Sixty times a year we need the piece that carries a shock absorber out to where a 200 kg robot carriage must stop at the home end of its beam. It starts at the face of a 35 mm thick steel post with a 17.5 mm hole on the axis, and the absorber, M25 x 1.5 and 140 mm long with a lock nut 8 mm thick, must have its tip 480 mm from that face. The blow is about 4.6 kN along the axis, and from 40 mm on a guide rail runs alongside, its top 22.5 mm below the axis and its edge 12 mm to the side.

A round bar on the absorber's own axis takes the blow in pure compression. I choose 36 mm: it leaves 5.5 of wall round the M25 thread and clears the rail's edge by more than 7. At the threaded end the section is 527 mm², so 4.6 kN gives 9 MPa, and buckling is far off at this length.

The bar is 400 long. The absorber then stands 80 out, with room for its lock nut, and 60 of it sits in a thread 65 deep, so the tip can be set either way. The other end has an M16 thread 28 deep for a screw through the post.

Bright C45 bar is round and smooth as bought, so nothing is turned on the outside. It is sawn, faced and tapped at both ends, chamfered by 1 and zinc plated.

The part in FreeCAD (millimetres):

```python
"""Home rod."""

import math
import FreeCAD as App
import Part
from FreeCAD import Vector

UP = Vector(0, 0, 1)
DOWN = Vector(0, 0, -1)
TRAVERSE_HOME = -1640
HOME_X = (5, 40)
HOME_ROD_D = 36
SHOCK_D = 25
SHOCK_PITCH = 1.5
HOME_SHOCK_OUT = 80
CARRIAGE_X = (2160, 2608)
HOME_ROD_L, HOME_ROD_TAPS = CARRIAGE_X[0] + TRAVERSE_HOME - HOME_SHOCK_OUT - HOME_X[1], (28, 65)


def thread(point, way, d, depth, pitch):
    """A blind tapped hole in a face that looks along way; it is drilled three pitches deeper."""
    tap = Part.makeCylinder(d / 2, depth, point, -way)
    drill = Part.makeCylinder(math.ceil((d - pitch) * 10 - 1e-6) / 20, depth + 3 * pitch, point, -way)
    return tap.fuse(drill).removeSplitter()


rod = Part.makeCylinder(HOME_ROD_D / 2, HOME_ROD_L)
rod = rod.makeChamfer(1, [e for e in rod.Edges if isinstance(e.Curve, Part.Circle)])
rod = rod.cut(thread(Vector(0, 0, 0), DOWN, 16, HOME_ROD_TAPS[0], 2))
rod = rod.cut(thread(Vector(0, 0, HOME_ROD_L), UP, SHOCK_D, HOME_ROD_TAPS[1], SHOCK_PITCH))

result = rod
Part.show(result)
```
